Inside a camera's round base, this part ties the pan motor to the bearing housing and closes the housing's lower end. From the pan axis: the housing is 46 mm across, with three M3 threads on a 39 mm circle; flush with its end sits a bearing of 32 mm outside diameter, whose outer ring is pushed out with 90 N by a spring between it and a second bearing. Through the shaft and the balls 70 N of that come back, so the camera's weight, 20 N, is left for this part to carry. A shaft with a 23 mm circlip turns in the middle.

The NEMA 17 motor (42 square, M3 threads 31 apart, 22 mm pilot) stands beside the housing, nominally 47.5 mm from the axis, and must move by 1 mm either way to tension a belt that pulls with about 50 N, its middle 14 mm below the housing's end. An index sensor is held by one M3 screw 32 mm from the axis, on the side away from the motor. The base leaves a radius of 73 mm. It is dry inside; 100 a year are wanted.

Housing, bearing and motor can all end in one plane, so a flat plate can do everything. I laser-cut it from 3 mm 5052; only the sensor's M3 thread is added afterwards. Nothing needs to be milled. The 50 N of belt pull runs parallel to the plate, but 12.5 mm below its middle, so it also bends it: 625 Nmm. The weakest section runs through the central hole and a screw hole, where 17.6 x 3 mm (26 mm³) is left; the whole moment gives 24 MPa there, and 5052-H32 bears over 150.

The central hole is 29 mm. It leaves a 1.5 mm rim under the bearing's outer ring, which takes the 20 N, and it clears the circlip. A separate retaining ring is saved.

The motor's pilot hole and four screw holes are slots with 2 mm of travel, all parallel to the line from motor to pan axis, so the belt is set by sliding the motor. The plate is 42 mm wide there, like the motor, and its rounded corners stay within 71 mm of the axis. On the other side a narrow arm, 14 mm wide, reaches out just far enough for the sensor.

The model, in CadQuery:

```python
"""Pan motor plate."""

import cadquery as cq

WALL = 3
HOUSING_D = 46
HOUSING_CIRCLE = 39
PAN_CENTRES = 47.5
STEPPER = 42
STEPPER_HOLES = 31
STEPPER_PILOT = 22
BELT_TRAVEL = 2
SENSOR_R = 32
CLEAR = {3: 3.4, 4: 4.5, 5: 5.5, 6: 6.6, 8: 9, 10: 11, 12: 13.5}

stepper_pad = (
    cq.Workplane("XY")
    .center(PAN_CENTRES - 8, 0)
    .rect(STEPPER + 16, STEPPER)
    .extrude(WALL)
    .edges("|Z")
    .fillet(5)
)
sensor_arm = cq.Workplane("XY").center(-SENSOR_R + 6, 0).slot2D(26, 14).extrude(WALL)

plate = (
    cq.Workplane("XY")
    .circle(HOUSING_D / 2 + 2)
    .extrude(WALL)
    .union(stepper_pad)
    .union(sensor_arm)
)

plate = (
    plate.faces(">Z")
    .workplane(origin=(0, 0, 0))
    .hole(2 * 14.5)  # its rim retains the lower bearing
    .faces(">Z")
    .workplane(origin=(PAN_CENTRES, 0, 0))
    .slot2D(BELT_TRAVEL + STEPPER_PILOT + 0.5, STEPPER_PILOT + 0.5)
    .cutThruAll()
    .faces(">Z")
    .workplane(origin=(PAN_CENTRES, 0, 0))
    .rarray(STEPPER_HOLES, STEPPER_HOLES, 2, 2)
    .slot2D(BELT_TRAVEL + CLEAR[3], CLEAR[3])
    .cutThruAll()
    .faces(">Z")
    .workplane(origin=(0, 0, 0))
    .polarArray(HOUSING_CIRCLE / 2, 90, 360, 3)
    .hole(CLEAR[3])
    .faces(">Z")
    .workplane(origin=(-SENSOR_R, 0, 0))
    .hole(3)
)

result = plate
```
